- This layer lies between a round key board and the film that users press. It sets the film's height and bonds the two together.
- Datum: board centre, on its top face. Board radius 27 mm.
- Six switches on a 17 mm radius, every 60 degrees, one straight down. Bodies 5.2 mm square; stems reach 1.5 mm high and travel 0.25 mm.
- A lamp 7 mm above each switch centre must shine through the film.
- Film: over each switch a pillow, 11.6 mm across at its foot, whose inside stands 0.3 mm above the film's flat underside. It may not rest on the stem.
- A lug on the housing, 3.7 mm wide, reaches in to 25.9 mm from the centre at the top and lines up the stack.
- 2,000 a year; key force up to 5 N.

Height comes first. The stem is 1.5 mm high and the pillow gives 0.3 mm, so the spacer must exceed 1.2 mm. At 1.25 mm the film stands 0.05 mm clear of the stem, and little travel is lost.

It is adhesive polyester cut with a steel-rule die, which needs openings and webs that are not too fine. Each switch gets a 14 mm hole, so the film can flex round its 11.6 mm pillow. Neighbouring switches are 17 mm apart, which leaves webs of 3 mm, and the rim is 3 mm as well.

A 4 mm slot extends each hole upward over its lamp. At three lamps this would leave a strip only 1 mm wide. There the slot runs on: two into the next switch's hole, and the top one out through the rim, where the same opening takes the lug.

The model, in OpenSCAD:

```openscad
// Key spacer.

$fn = 192;

KEY_RING = 17;
LAMP_RISE = 7;
KEY_BOARD_R = 27;
SPACER_T = 1.25;
KEY_SPAN = 14;
LUG_W = 4;
KEYS = [for (i = [0:5]) let (a = -90 - 60 * i) KEY_RING * [cos(a), sin(a)]];  // the off key comes first
LAMPS = [for (k = KEYS) k + [0, LAMP_RISE]];

module spacer_outline() {
    difference() {
        circle(KEY_BOARD_R);
        for (k = KEYS) translate(k) {
            circle(d = KEY_SPAN);
            hull() {
                circle(d = 4);
                translate([0, LAMP_RISE]) circle(d = 4);
            }
        }
        for (p = [[0, KEY_BOARD_R], LAMPS[1], LAMPS[5]])  // these lamps' openings run out through the rim or into the next key's
            translate(p) square([LUG_W, 10], center = true);
    }
}

linear_extrude(SPACER_T) spacer_outline();
```
